- Covers the deck motor of a laboratory machine, which sticks out from the right side beam behind the tower.
- Datum: x out from the beam's outer face, y back from the tower's rear cover, z up from the bench.
- Motor: 35.2 mm square and 36 mm long, on the beam at y 51, z 24. Its leads leave its side toward the tower, 30 mm out from the beam.
- The beam's rear edge slopes from y 80 at z 5 to y 87 at z 77, its top.
- Two tapping screws, 2.9 mm, come through the beam at y 13 and 70, z 66, and stand out by 6 mm.
- The motor's cable comes through a 20 mm hole in the rear cover, at x 19, z 9.
- The tower's side is at x 63; nothing may stick out beyond it.
- Spills and 70% ethanol reach it. It carries no load but knocks.
- We build 150 a year.

A hood with a sloping roof and inner bosses would need a mould, which 150 a year hardly repay. It is printed in PA12 powder, without a tool, and painted.

- **Shell:** 2 mm walls, 55 mm wide, so it stays 8 mm inside the tower's side. The leads have 30 mm between the motor and the front wall, and 17 mm stay free beyond the motor's end.
- **Open below:** the motor hangs down to z 6.4, lower than the hood's rim at z 8, so a floor would be in its way. The side toward the beam is open too, and the hood slips on over the motor.
- **Roof:** it falls 12 mm over the width, so spills run off away from the beam. The rear wall slopes like the beam's edge, and three outer edges are rounded by 7 mm.
- **Bosses:** two of 8 x 12 mm hang from the roof, well above the motor. Their 2.3 mm bores, 8 mm deep, take the 6 mm of screw.
- **Cable:** a cut-out in the front wall lines up with the cover's hole.

The part in FreeCAD (millimetres):

```python
"""Rear housing. Open toward the beam (x = 0) and below.

y = 0 is the front wall's outer face, 1 mm behind the tower's rear cover; z = 0 is the bench.
The constants count x from the machine's middle and y from the tower's front.
"""

import FreeCAD as App
import Part
from FreeCAD import Vector

DEPTH = 232
PORT_D = 20
PORT_AT = (222, 9)
BEAM_X = 193
BEAM_T = 10
HOUSING_X, HOUSING_Y, HOUSING_Z, HOUSING_WALL = 258, (DEPTH + 1, 308, 316), (8, 64, 76), 2
HOUSING_SCREWS = [(245, 66), (302, 66)]
OUT_X = BEAM_X + BEAM_T


def drill(part, points, d, depth, direction):
    """Holes in the part, from points on a face; those for the tapping screws are drawn as 2.3 mm pilot bores."""
    return part.cut([Part.makeCylinder(d / 2, depth, point, direction) for point in points])


def prism(points, direction):
    return Part.Face(Part.makePolygon(points + points[:1])).extrude(direction)


(front, heel, rear), (low, eave, high), width = HOUSING_Y, HOUSING_Z, HOUSING_X - OUT_X
side = prism(
    [Vector(0, 0, low), Vector(0, heel - front, low), Vector(0, rear - front, high), Vector(0, 0, high)],
    Vector(width, 0, 0),
)
section = prism(
    [Vector(0, 0, low), Vector(width, 0, low), Vector(width, 0, eave), Vector(0, 0, high)],
    Vector(0, rear - front + 1, 0),
)
housing = side.common(section).removeSplitter().Solids[0]

# the three edges that meet where roof, back and outer side come together
corner = Vector(width, heel - front + (rear - heel) * (eave - low) / (high - low), eave)
edges = [e for e in housing.Edges if any(v.Point.distanceToPoint(corner) < 1e-3 for v in e.Vertexes)]
housing = housing.makeFillet(7, edges).Solids[0]

openings = [f for f in housing.Faces if abs(f.CenterOfMass.x) < 1e-3 or abs(f.CenterOfMass.z - low) < 1e-3]
housing = housing.makeThickness(openings, -HOUSING_WALL, 1e-3)

screws = [Vector(0, y - front, z) for y, z in HOUSING_SCREWS]
bosses = [Part.makeBox(8, 8, 12, p + Vector(0, -4, 2 - 6)) for p in screws]  # bosses
housing = housing.fuse(bosses).removeSplitter()
housing = drill(housing, screws, 2.3, 8, Vector(1, 0, 0))
housing = drill(housing, [Vector(PORT_AT[0] - OUT_X, 0, PORT_AT[1])], PORT_D, HOUSING_WALL, Vector(0, 1, 0))

result = housing.removeSplitter()
Part.show(result)
```
